Mains power enters a 3D printer under its rear frame member, and this box encloses the wiring there; a lid closes it from below. The member is 30 mm wide, with a slot for M5 nuts along its middle, and its underside is 30 mm above the bench. The rear wall takes a C14 inlet (cut-out 27.5 × 20 mm, screws 40 mm apart), a 12.7 mm fuse holder and a 19.2 × 13 mm switch; the last two snap into a 2 mm wall, and the fuse holder reaches 32 mm deep. An M16 socket for the heated bed goes in the right-hand wall, as seen from the printer's front. The wires continue to an electrics tray whose 2 mm wall stands 180 mm forward of the member's rear face, with a window 16.6 × 10.1 mm, centred 4.75 mm below the member's underside, and a screw hole 14 mm to each side. Pulling the plug may load it with 60 N. The enclosure must not feed a fire. Output is 100 a year.

Fire safety picks the material: flame-retardant ABS V0. At 100 boxes a year a mould doesn't pay, so it is printed from filament, almost solid.

The box is 110 × 75 × 26 mm and stays 4 mm off the bench. Its walls are 2 mm, as the snap-in parts require. A neck 40 mm wide runs forward to the tray and ends in a 16 × 9.5 mm spigot that enters the window, so the wires are covered all the way.

Roof, ears and spigot share one flat top. The box is printed on that face with its open side up, so the large roof needs no support.

Two ears, 5 mm thick, take M5 screws 126 mm apart into the member's slot and carry the pull on the plug. Solid blocks behind the inlet's screws and at the neck's end give tapping screws enough depth. Six posts take the lid's screws, so it opens only with a tool.

The model, in CadQuery:

```python
"""Inlet box, as it hangs in the printer. x = 0 is the box's middle, y = 0 the printer's, z = 0 the bench.
The rear is toward +y: the member's rear face is at y = 270, its underside at z = 30."""

import cadquery as cq

PROFILE = 30                                    # 3030 profile, slot 8
DEPTH = 540
FOOT_H = 30
HALF = PROFILE / 2
END_Y = DEPTH / 2 - HALF
CLEAR = {2.2: 2.7, 2.5: 2.9, 2.9: 3.4, 3: 3.4, 4: 4.5, 5: 5.5, 6: 6.6}     # clearance holes, ISO 273 medium
PILOT = {2.2: 1.7, 2.9: 2.3}                    # for thread-forming screws in plastic
PLAY = 0.4
GROMMET_AT = (-32, 228)                         # in the printer's floor, for the bed's cable; x is from the printer's middle
TRAY_Y = (-150, 90)
INLET_BOX = (110, 75, 26)
INLET_WALL = 2
INLET_EAR = 63
INLET_GRIP = 5
INLET_Z = FOOT_H - INLET_BOX[2] / 2
NECK_W, SPIGOT, NECK_SCREW = 40, (16, 9.5), 14  # the neck leads the mains wires to the tray, its spigot through the tray's wall
NECK_Z = FOOT_H - SPIGOT[1] / 2
LID_SCREWS = [(s * x, y) for s in (-1, 1) for x, y in ((49, 246), (49, 201), (14, 108))]
LID_BOSS = 5
OUTLET_Y, OUTLET_THREAD = GROMMET_AT[1], 16     # the bed's socket, in the box's right wall
SOCKET_X, SOCKET_CUT, SOCKET_HOLES = -22, (27.5, 20), 40      # IEC 60320 C14
FUSE_X, FUSE_CUT, ROCKER_X, ROCKER_CUT = 17, 12.7, 39, (19.2, 13)


def both(size):
    return -size / 2, size / 2


def mirrored(points):
    """Closes a half outline about u = 0."""
    return points + [(-u, v) for u, v in reversed(points)]


def block(x, y, z):
    """A box between limits."""
    return cq.Workplane("XY", origin=(x[0], y[0], z[0])).box(
        x[1] - x[0], y[1] - y[0], z[1] - z[0], centered=False
    )


NECK_SCREWS = [(-NECK_SCREW, NECK_Z), (NECK_SCREW, NECK_Z)]


def inlet_plan(inset):
    (width, depth, _), face = INLET_BOX, DEPTH / 2
    neck, side, shoulder = NECK_W / 2 - inset, width / 2 - inset, face - depth + inset
    return mirrored([(neck, TRAY_Y[1] + inset), (neck, shoulder), (side, shoulder), (side, face - inset)])


def make_inlet_box():
    wall, face, end, bottom = INLET_WALL, DEPTH / 2, TRAY_Y[1], FOOT_H - INLET_BOX[2]
    screws, side, spigot = [(SOCKET_X + x, INLET_Z) for x in both(SOCKET_HOLES)], INLET_BOX[0] / 2, FOOT_H - SPIGOT[1]
    floor = cq.Workplane("XY", origin=(0, 0, bottom))
    rear = cq.Workplane("XZ", origin=(0, face, 0))
    front = cq.Workplane("XZ", origin=(0, end, 0))

    ears = block(both(2 * INLET_EAR + 14), (END_Y - 10, END_Y + 10), (FOOT_H - INLET_GRIP, FOOT_H))
    box = (
        floor.polyline(inlet_plan(0)).close().extrude(FOOT_H - bottom)
        .union(ears.edges("|Z").fillet(3))
        .union(block(both(SPIGOT[0]), (end - 4, end), (spigot, FOOT_H)))
        .cut(floor.polyline(inlet_plan(wall)).close().extrude(FOOT_H - wall - bottom))
        .cut(block(both(SPIGOT[0] - 2 * wall), (end - 4, end + wall), (spigot + wall, FOOT_H - wall)))
    )

    for x, z in screws:
        box = box.union(block((x - 4, x + 4), (face - 9, face), (z - 4, FOOT_H)))
    for x, z in NECK_SCREWS:
        box = box.union(block((x - 4.5, x + 4.5), (end, end + 10), (z - 4, FOOT_H)))
    box = box.union(
        floor.workplane(offset=LID_BOSS).pushPoints(LID_SCREWS).circle(9 / 2).extrude(FOOT_H - bottom - LID_BOSS)
    )

    box = (
        box.cut(rear.pushPoints(screws).circle(PILOT[2.9] / 2).extrude(8))
        .cut(front.pushPoints(NECK_SCREWS).circle(PILOT[2.9] / 2).extrude(-8.5))
        .cut(floor.pushPoints(LID_SCREWS).circle(PILOT[2.9] / 2).extrude(LID_BOSS + 9))
    )
    for x, (across, up) in ((SOCKET_X, SOCKET_CUT), (ROCKER_X, ROCKER_CUT)):
        box = box.cut(rear.pushPoints([(x, INLET_Z)]).rect(across, up).extrude(wall))
    return (
        box.cut(rear.pushPoints([(FUSE_X, INLET_Z)]).circle(FUSE_CUT / 2).extrude(wall))
        .cut(
            cq.Workplane("YZ", origin=(side - wall, OUTLET_Y, INLET_Z))
            .circle((OUTLET_THREAD + PLAY) / 2)
            .extrude(wall)
        )
        .cut(
            cq.Workplane("XY", origin=(0, 0, FOOT_H - INLET_GRIP))
            .pushPoints([(x, END_Y) for x in both(2 * INLET_EAR)])
            .circle(CLEAR[5] / 2)
            .extrude(INLET_GRIP)
        )
    )


result = make_inlet_box()
```
